A drawer floor 4 mm thick and 680 mm wide would sag under 10 kg of clothes. Design the support that runs from front to back under its middle. Four go in each chest, so 8,000 a year.

All heights are below the floor's underside. The drawer's front and back are 344 mm apart. The front has a furniture-cam bolt at 12 mm, reaching 34 mm towards the back. The back is 12 mm thick and has a countersunk hole for a 3.5 × 30 wood screw at 9 mm. The drawer slides over a fixed rail whose top is 24 mm down, so nothing may hang that low.

The owner fits it from below with a screwdriver, after the floor is in and before the front goes on, whose bolt then slides into its end. It is out of sight in a dry room.

The support carries about five eighths of the load, some 61 N. A beech batten 36 mm wide and 18 mm deep takes this easily: 61 × 344/8 over 36 × 18²/6 gives 1.35 MPa. The depth follows from the fittings and the 24 mm of room, of which 6 mm stays clear.

The front end has a 7 mm hole for the bolt, 6 mm above the underside. Its cam drops into a 15 mm bore from below, 9.5 mm deep, where the owner can reach it with the floor in place. That bore leaves 8.5 mm of wood under the floor. The rear end needs only a 2.5 mm pilot, 25 mm deep, at mid-thickness, since the screw enters it by 18 mm.

It is planed, sawn to 344 mm and bored, and left bare because it is never seen.

CAD program (CadQuery, mm):

```python
"""Stiffener, drawn upside down: its underside is at z = 0 and the face under the floor at z = -18. x runs from the front end to the rear."""

import cadquery as cq

RAIL_W = 36
RAIL_T = 18
INSIDE_D = 344
CAM_D, CAM_DEPTH, CAM_AXIS, CAM_EDGE = 15, 9.5, 6, 34  # 15 mm cam, 34 from the edge
BOLT_HOLE = 7
PILOT = 2.5
EDGE_PILOT = 25

cam = cq.Workplane("XY", origin=(CAM_EDGE, 0, 0)).circle(CAM_D / 2).extrude(-CAM_DEPTH)
bolt = cq.Workplane("YZ", origin=(0, 0, -CAM_AXIS)).circle(BOLT_HOLE / 2).extrude(CAM_EDGE)
pilot = (
    cq.Workplane("YZ", origin=(INSIDE_D, 0, -RAIL_T / 2))
    .circle(PILOT / 2)
    .extrude(-EDGE_PILOT)
)

batten = (
    cq.Workplane("XY", origin=(0, 0, -RAIL_T))
    .box(INSIDE_D, RAIL_W, RAIL_T, centered=(False, True, False))
    .cut(cam)
    .cut(bolt)
    .cut(pilot)
)

result = batten
```
